Each of a draining table's four feet, 600 a year, screws into a block that can be taken off the leg if its thread seizes. Above it lies a flat plate, 90 x 108 mm and 4 mm thick, with 9 mm holes at 60 x 75 mm about the leg's axis, for M8 x 16 bolts on 1.6 mm washers; from below, on the same axis, comes an M16 x 2 stem with a lock nut 24 mm across flats. The stem runs on up into a cup, 17.5 mm in bore and closed at the top, which is welded into a 22.3 mm hole in the flat plate. The foot carries 727 N, plus 436 N sideways when the table is dragged, and hot wash water reaches everything.

Thread length sets the thickness. Stainless plate, 304, of 10 mm gives the M16 stem five turns. The M8 x 16 bolts have 10.4 mm left after washer and upper plate, so they fill their threads and stand out only 0.4 mm below.

The outline, 84 x 100 mm, stays 3 and 4 mm inside the edges of the plate above, which hides it. The corners are rounded to 12 mm, nearly concentric with the bolt holes, and 8 mm of metal is left outside each M8 thread.

The plate is laser cut, then drilled and tapped in a jig, which holds the five threads true to each other. All of them go right through, so the plate itself has no blind hole to trap chips or water. The cup above the stem is blind, though, and wash water that creeps in along the thread can linger there. The stem is therefore screwed in with grease that withstands hot water, which hinders the creep and keeps the stainless threads from galling. Both faces stay flat: the upper one seats under the leg, and the lower one takes the lock nut.

The part in FreeCAD (millimetres):

```python
"""Nut plate. Tapped for the foot's stem and the four bolts."""

import FreeCAD as App
import Part
from FreeCAD import Vector

BOLT_X, BOLT_Y = 60, 75  # as the 9 mm holes in the plate above
BOLT_D = 8
STEM_D = 16
NUT_PLATE_W, NUT_PLATE_L, NUT_PLATE_T, NUT_PLATE_R = 84, 100, 10, 12

plate = Part.makeBox(
    NUT_PLATE_W, NUT_PLATE_L, NUT_PLATE_T, Vector(-NUT_PLATE_W / 2, -NUT_PLATE_L / 2, 0)
)
corners = [
    e for e in plate.Edges if abs(e.Vertexes[0].Z - e.Vertexes[-1].Z) > NUT_PLATE_T / 2
]
plate = plate.makeFillet(NUT_PLATE_R, corners)

holes = [Part.makeCylinder(STEM_D / 2, NUT_PLATE_T + 2, Vector(0, 0, -1))]
for x in (-BOLT_X / 2, BOLT_X / 2):
    for y in (-BOLT_Y / 2, BOLT_Y / 2):
        holes.append(Part.makeCylinder(BOLT_D / 2, NUT_PLATE_T + 2, Vector(x, y, -1)))
plate = plate.cut(holes)

result = plate
Part.show(result)
```
